This is the root segment of a toy robot finger, between palm and middle segment. 300 a year, indoors.

Datum: X forward from the knuckle's axis, Y from the finger's middle, Z up from its underside. All pins are 2 mm.
- Knuckle pin at (X 0, Z 4.9), held by palm lugs of 5.3 radius with inner faces at Y ±3.5. Behind X 3.6 the palm's hood roofs the space between them at Z 10.3, hollowed to 6.2 radius about the pin. Swing: 49° down.
- Middle joint at (14, 6.4), pin 10 long. The next segment's nose there is 6.2 wide; its stop face, when straight, lies on the 45° line X + Z = 18.6.
- A link 1.8 thick, eye radius 2.3, in the middle plane at (8.5, 5.6), pin 5 long.
- Both latter pins must stay in.
- Palm noses of 2 radius at (5.3, 7.8), Y ±3.5 to ±5.2, serve as the knuckle's stop. Loose pins in them end at Y ±3.55 and must be kept in throughout the swing.
- Rods pass below Z 2.6; side links pass outside Y ±5.4 behind X 7 and outside Y ±6.5 from X 8.9 forward.
- Load: 10 N upward at X 46, finger straight.

A push of 10 N at 46 mm makes 0.46 N m at the knuckle. I take it on two pegs under the palm's noses, about 6 mm from the axis, so the pair carries some 75 N. Each peg is hollowed to fit its nose, and a gusset ties it to the cheek in front.

The rear is 6.6 mm wide, which leaves 0.2 mm to each lug, and a 2.2 mm slot takes the link. Rims of 5.9 mm radius about the knuckle extend the side walls upward, so that the palm's loose pins stay covered as the segment swings.

At the front, two cheeks 2.4 mm thick embrace the next segment, and a 45° ledge between them receives its stop face. The joint pin and the link pin each enter from one side into a blind hole. A small collar round the way in is melted flush behind them.

It is solid PLA, printed on its flat underside at Z 2.9, which also clears the rods. Only the collars need support.

CAD program (CadQuery, mm):

```python
"""First segment."""

import math
import cadquery as cq

SIDE_GAP = 0.2  # beside an eye in its fork
SEAT_GAP = 0.1  # lead-in at a collar's mouth
LEAD = 0.3
RUN_HOLE = 2.05  # drilled; every pin slides in by hand, and lies captive between two closed ends
DRILL_POINT = 0.3  # length of a drill's point over its diameter
LINK_PIN_L = 5
JOINT_PIN_L = 10
END_GAP = 0.15  # at each end of a pin
COLLAR_WALL = (0.6, 0.4)  # root and rim of the collar that is printed round a pin's way in, and heat-staked flush behind the pin
STAKE_WAY = 3.8  # room for the hot tip
KNUCKLE = (0, 4.9)  # palm to first segment
MID_JOINT = (14, 6.4)  # first to middle segment
LINK_REAR = (5.3, 7.8)
CENTRE_REAR = (8.5, 5.6)  # centre link on the first segment
TOP = 10
CHEEK_Y, CHEEK_EDGE = (3.9, 6.3), 0.9
BLIND_Y, CAP_Y = JOINT_PIN_L / 2, JOINT_PIN_L / 2 + END_GAP  # a joint pin lies between a blind end and a staked cap
HUB_R = 2.3  # hubs inside the cheeks centre the next segment
RIM_R = 5.9  # rims under the hood close the inner ends of the side links' pins up to full curl
CENTRE_T = 1.8
SLOT_Y = CENTRE_T / 2 + SIDE_GAP
RIB_W, RIB_H = 4.6, 1.1
FIRST_Y, FIRST_UNDER, FIRST_CEILING = 3.3, 2.9, 8.2
FIRST_TAIL, FIRST_SHOULDER, FIRST_FRONT, FIRST_RIB = -2.4, 8.3, 11.3, (4.3, 10.8)
GUSSET_Z, HEEL_Z = 6.1, 7.8  # a gusset from the knuckle's stop ties each cheek to its wall
KNUCKLE_STOP_X = (5.6, 6.8)  # a peg on each side of the first segment meets the palm's link lug from below
MID_BEAK, MID_BEAK_SWEEP = (10.6, 8), 4  # the middle segment's beak lands on a 45 degree ledge under the first segment's bridge
EYE_R = 2.0
LINK_REAR_Y = (5.4, 7.2)
FIRST_PINS = [(CENTRE_REAR, -CHEEK_Y[0], -LINK_PIN_L / 2 - END_GAP, LINK_PIN_L / 2), (MID_JOINT, -CHEEK_Y[1], -CAP_Y, BLIND_Y)]
LUG_Y = (FIRST_Y + SIDE_GAP, LINK_REAR_Y[0] - SIDE_GAP)


def side(y):
    """The plane of a side view (X, Z) at y; a negative extrusion goes towards +Y."""
    return cq.Workplane("XZ", origin=(0, y, 0))


def block(x, y, z):
    """A box between the rising pairs x, y and z."""
    return cq.Workplane(origin=(x[0], y[0], z[0])).box(x[1] - x[0], y[1] - y[0], z[1] - z[0], centered=False)


def bore(at, y0, y1, d, lead=LEAD, blind=False):
    """A pivot hole along Y, entered at y0 through a lead-in; a blind one ends in the drill's point."""
    r, depth = d / 2, abs(y1 - y0)
    mouth = cq.Plane(origin=(at[0], y0, at[1]), xDir=(0, math.copysign(1, y1 - y0), 0), normal=(1, 0, 0))
    profile = [(0, 0), (depth + blind * DRILL_POINT * d, 0), (depth, r)]
    profile += [(lead, r), (0, r + lead)] if lead else [(0, r)]
    return cq.Workplane(mouth).polyline(profile).close().revolve(360, (0, 0, 0), (1, 0, 0))


def through(at, y0, y1, d, lead=LEAD):
    """A pivot hole along Y with a lead-in at both mouths."""
    return bore(at, y0, y1, d, lead).union(bore(at, y1, y0, d, lead))


def shaft(at, y0, y1, d):
    """A plain cylinder along Y."""
    return side(y0).moveTo(*at).circle(d / 2).extrude(y0 - y1)


def collar_rim(face, cap, d=RUN_HOLE):
    """The y at which a collar on that face ends, if it is to fill its hole from the face down to cap."""
    r, (root, rim) = d / 2, (d / 2 + wall for wall in COLLAR_WALL)
    return face + (face - cap) * r ** 2 / ((root ** 2 + root * rim + rim ** 2) / 3 - r ** 2)


def closure(at, face, cap, staked, d=RUN_HOLE):
    """What closes a pin's way in: a collar on the face as printed, and once staked a flush cap of the same volume."""
    if staked:
        return shaft(at, cap, face, d)
    rim = collar_rim(face, cap, d)
    root_r, rim_r = (d / 2 + wall for wall in COLLAR_WALL)
    out = cq.Vector(0, math.copysign(1, face - cap), 0)
    collar = cq.Solid.makeCone(root_r, rim_r, abs(rim - face), cq.Vector(at[0], face, at[1]), out)
    return cq.Workplane(obj=collar).cut(bore(at, rim, cap, d, SEAT_GAP))


def rib(x0, x1, z, width=RIB_W, height=RIB_H):
    """The half-round rib on a segment's back."""
    return (
        cq.Workplane("YZ", origin=(x0, 0, 0))
        .moveTo(-width / 2, z)
        .threePointArc((0, z + height), (width / 2, z))
        .close()
        .extrude(x1 - x0)
    )


def on_slope(beak, x):
    """The point at x on the 45 degree face on which a beak lands."""
    return x, beak[1] + beak[0] - x


def touch_angle(point, centre, r, turn):
    """The angle on a circle at which a line from the point touches it; turn (1 or -1) picks the line."""
    u, v = point[0] - centre[0], point[1] - centre[1]
    return math.atan2(v, u) + turn * math.acos(r / math.hypot(u, v))


def on_hub(angle):
    """The point at that angle on the hub."""
    return MID_JOINT[0] + HUB_R * math.cos(angle), MID_JOINT[1] + HUB_R * math.sin(angle)


staked = True  # as finished, with the pins shut in; False gives the piece to print, with open collars

cheek_r = (TOP - FIRST_UNDER) / 2
heel = (MID_JOINT[0] - 1.2, FIRST_UNDER)

body = (
    side(0)
    .moveTo(FIRST_TAIL + 1.5, FIRST_UNDER)
    .lineTo(FIRST_FRONT - 1.4, FIRST_UNDER)
    .lineTo(*on_slope(MID_BEAK, FIRST_FRONT))
    .lineTo(FIRST_FRONT, TOP)
    .lineTo(FIRST_TAIL + 3.5, TOP)
    .tangentArcPoint((FIRST_TAIL, TOP - 3.5), relative=False)
    .lineTo(FIRST_TAIL, FIRST_UNDER + 1.5)
    .tangentArcPoint((FIRST_TAIL + 1.5, FIRST_UNDER), relative=False)
    .close()
    .extrude(-FIRST_Y)
)
slot = block((FIRST_TAIL, FIRST_FRONT), (0, SLOT_Y), (0, FIRST_CEILING))

# room for the middle segment's beak, over its ledge
beak_room = (
    side(0)
    .polyline([on_slope(MID_BEAK, FIRST_SHOULDER), on_slope(MID_BEAK, MID_JOINT[0]), (MID_JOINT[0], TOP)])
    .close()
    .extrude(-FIRST_Y)
    .intersect(shaft(MID_JOINT, 0, FIRST_Y, 2 * MID_BEAK_SWEEP))
)

hub_start = touch_angle(heel, MID_JOINT, HUB_R, 1)
hub_end = touch_angle((FIRST_FRONT, TOP), MID_JOINT, HUB_R, -1)
gusset = (
    side(FIRST_Y)
    .moveTo(FIRST_SHOULDER, TOP)
    .lineTo(FIRST_SHOULDER, HEEL_Z)
    .lineTo(KNUCKLE_STOP_X[1], GUSSET_Z)
    .lineTo(KNUCKLE_STOP_X[1], FIRST_UNDER)
    .lineTo(*heel)
    .lineTo(*on_hub(hub_start))
    .threePointArc(on_hub((hub_start + hub_end) / 2), on_hub(hub_end))
    .lineTo(FIRST_FRONT, TOP)
    .close()
    .extrude(FIRST_Y - CHEEK_Y[0])
)

cheek = (
    side(CHEEK_Y[0])
    .moveTo(FIRST_SHOULDER, TOP)
    .lineTo(FIRST_SHOULDER, HEEL_Z)
    .lineTo(*heel)
    .lineTo(MID_JOINT[0], FIRST_UNDER)
    .threePointArc((MID_JOINT[0] + cheek_r, TOP - cheek_r), (MID_JOINT[0], TOP))
    .close()
    .extrude(CHEEK_Y[0] - CHEEK_Y[1])
    .faces(">Y")
    .edges()
    .fillet(CHEEK_EDGE)
)

# the knuckle's stop, hollowed to fit the palm's link lug
stop_y = (FIRST_Y, LUG_Y[1] - SIDE_GAP)
knuckle_stop = block(KNUCKLE_STOP_X, stop_y, (FIRST_UNDER, LINK_REAR[1])).cut(shaft(LINK_REAR, *stop_y, 2 * EYE_R))

# the rim, about the knuckle
rim = (
    side(RIB_W / 2)
    .polyline([(FIRST_TAIL + 1, FIRST_CEILING), (FIRST_RIB[0], FIRST_CEILING), (KNUCKLE[0] + 1, TOP + 2)])
    .close()
    .extrude(RIB_W / 2 - FIRST_Y)
    .intersect(shaft(KNUCKLE, RIB_W / 2, FIRST_Y, 2 * RIM_R))
)

half = body.cut(slot).cut(beak_room).union(gusset).union(cheek).union(knuckle_stop).union(rim)
part = half.union(half.mirror("XZ")).union(rib(*FIRST_RIB, TOP))

part = part.cut(through(KNUCKLE, -FIRST_Y, FIRST_Y, RUN_HOLE))
stake_way = shaft(CENTRE_REAR, -CHEEK_Y[0], -CHEEK_Y[0] - CHEEK_Y[1], STAKE_WAY)
part = part.cut(stake_way.intersect(block((KNUCKLE_STOP_X[1], 20), (-20, 0), (0, TOP))))
for at, face, cap, end in FIRST_PINS:
    part = part.cut(bore(at, face, end, RUN_HOLE, 0, blind=True))
    part = part.union(closure(at, face, cap, staked))

result = part
```
